The compass of a small submarine must sit far forward in the nose, away from motors and steel, and this part holds it there. Measure from the front face of a flat mounting plate, on the hull's axis. The plate has free 3.4 mm holes at 10 mm to either side and 61 mm above and below the axis. The sensor weighs 25 g, has two M3 ears 48 mm apart along the hull, and its middle belongs 206 mm ahead. A 6 mm shaft of hardened, magnetic steel crosses the axis level at 86 mm ahead and must turn freely. On one side it carries a lever with a 14 mm hub, ending 17.5 mm from the axis, which needs steadying until the shaft is pushed through. A link to its servo already keeps the lever square. The nose narrows to a 49 mm radius at 240 mm ahead. Five a year, for dry use, with nothing magnetic.

The load is 25 g, so stiffness, non-magnetic material and one odd shape decide. Printed PA12 gives boom, foot and socket in one piece without tooling. The steel shaft still lies 120 mm behind the sensor's middle and can turn the compass's reading. So the compass must be calibrated in the finished boat with the shaft in place, and again after a change of shaft.

The boom is a channel 28 mm wide and 20 mm high with 3 mm walls, open underneath, where nuts and a spanner reach the sensor's screws. It ends 236 mm ahead, just past the sensor's front ear.

A foot of 30 x 134 mm spans the plate's four holes. An upright 3 mm web runs from 52 mm above and below the axis into the boom at 70 mm, which stiffens the root against nodding and stops short of the shaft.

The shaft passes through a 9 mm hole, so it never rubs. Beside it a 19 mm boss holds a socket 14.6 mm across and 3.8 mm deep. That leaves the lever's hub 0.3 mm all round and underneath: near enough for the shaft to find its bore, yet free once it turns.

CAD program (FreeCAD, mm):

```python
"""Bow cradle. A boom ahead of the mounting plate, whose front face is z = 0; ahead is -z and up is +y. It is a channel, open downward, with the lever's socket at its side and the compass sensor on its tip."""

import FreeCAD as App
import Part
from FreeCAD import Vector

BOW_SHAFT_X = 190
SHAFT_D = 6
BOW_LINK = 60
SERVO_TO_CARRIER = 26
LEVER_FROM = 17.5
LEVER_HUB = 14
CRADLE_R = 21
CRADLE_PLAY = 0.3
BOOM, BOOM_WALL, BOOM_FOOT, BOOM_GUSSET, INERTIAL_X = (28, 20), 3, (30, 134), (52, 70), 70  # INERTIAL_X is the sensor's middle; it and the other places in X count aft from the nose's tip
FOOT_HOLES = [(61, -10), (61, 10)]
BOW_CARRIER_X = BOW_SHAFT_X + BOW_LINK + SERVO_TO_CARRIER
SENSOR_CASE = (40, 22, 14)
EAR_L = 8
X, Y, Z = Vector(1, 0, 0), Vector(0, 1, 0), Vector(0, 0, 1)


def ears(case, at, across=False):
    """The two screws of a cased unit that lies along x, or across it."""
    reach = (case[0] + EAR_L) / 2
    return [(at[0], at[1] + s * reach) if across else (at[0] + s * reach, at[1]) for s in (-1, 1)]


def lever_socket():
    """What a cradle leaves free for a lever's hub, along the fin shaft."""
    d, floor = LEVER_HUB + 2 * CRADLE_PLAY, LEVER_FROM - CRADLE_PLAY
    hub = Part.makeCylinder(d / 2, CRADLE_R - 0.5 - floor, Vector(0, 0, floor))
    rim = Part.makeCone(d / 2, (d + 1) / 2, 0.5, Vector(0, 0, CRADLE_R - 0.5))
    return hub.fuse(rim)


BOOM_SCREWS = [(y, side * r) for side in (-1, 1) for r, y in FOOT_HOLES]
INERTIAL_Z = INERTIAL_X - BOW_CARRIER_X
FOOT_HOLE = 3.4

length, shaft = (SENSOR_CASE[0] + 2 * EAR_L) / 2 + 2 - INERTIAL_Z, BOW_SHAFT_X - BOW_CARRIER_X

foot = Part.makeBox(*BOOM_FOOT, BOOM_WALL, Vector(-BOOM_FOOT[0] / 2, -BOOM_FOOT[1] / 2, -BOOM_WALL))
foot = foot.makeFillet(4, [e for e in foot.Edges if e.BoundBox.ZLength > BOOM_WALL / 2])
for x, y in BOOM_SCREWS:
    foot = foot.cut(Part.makeCylinder(FOOT_HOLE / 2, BOOM_WALL, Vector(x, y, -BOOM_WALL)))

boom = Part.makeBox(*BOOM, length, Vector(-BOOM[0] / 2, -BOOM[1] / 2, -length))
boom = boom.cut(Part.makeBox(BOOM[0] - 2 * BOOM_WALL, BOOM[1], length,
                             Vector(-BOOM[0] / 2 + BOOM_WALL, -BOOM[1] / 2 - BOOM_WALL, -length)))

corners = [(-BOOM_GUSSET[0], 0), (-BOOM[1] / 2, -BOOM_GUSSET[1]), (BOOM[1] / 2, -BOOM_GUSSET[1]), (BOOM_GUSSET[0], 0)]
outline = Part.makePolygon([Vector(-BOOM_WALL / 2, y, z) for y, z in corners + corners[:1]])
gusset = Part.Face(outline).extrude(X * BOOM_WALL)

boss = Part.makeCylinder(BOOM[1] / 2 - 0.5, CRADLE_R - BOOM[0] / 2, Vector(BOOM[0] / 2, 0, shaft), X)

cradle = foot.multiFuse([boom, gusset, boss]).removeSplitter()

socket = lever_socket()
socket.Placement = App.Placement(Vector(0, 0, shaft), App.Rotation(Z, X))
cradle = cradle.cut(socket)
cradle = cradle.cut(Part.makeCylinder(SHAFT_D / 2 + 1.5, 2 * CRADLE_R, Vector(-CRADLE_R, 0, shaft), X))
for z, _ in ears(SENSOR_CASE, (INERTIAL_Z, 0)):
    cradle = cradle.cut(Part.makeCylinder(FOOT_HOLE / 2, BOOM[1], Vector(0, 0, z), Y))

result = cradle.removeSplitter()
Part.show(result)
```
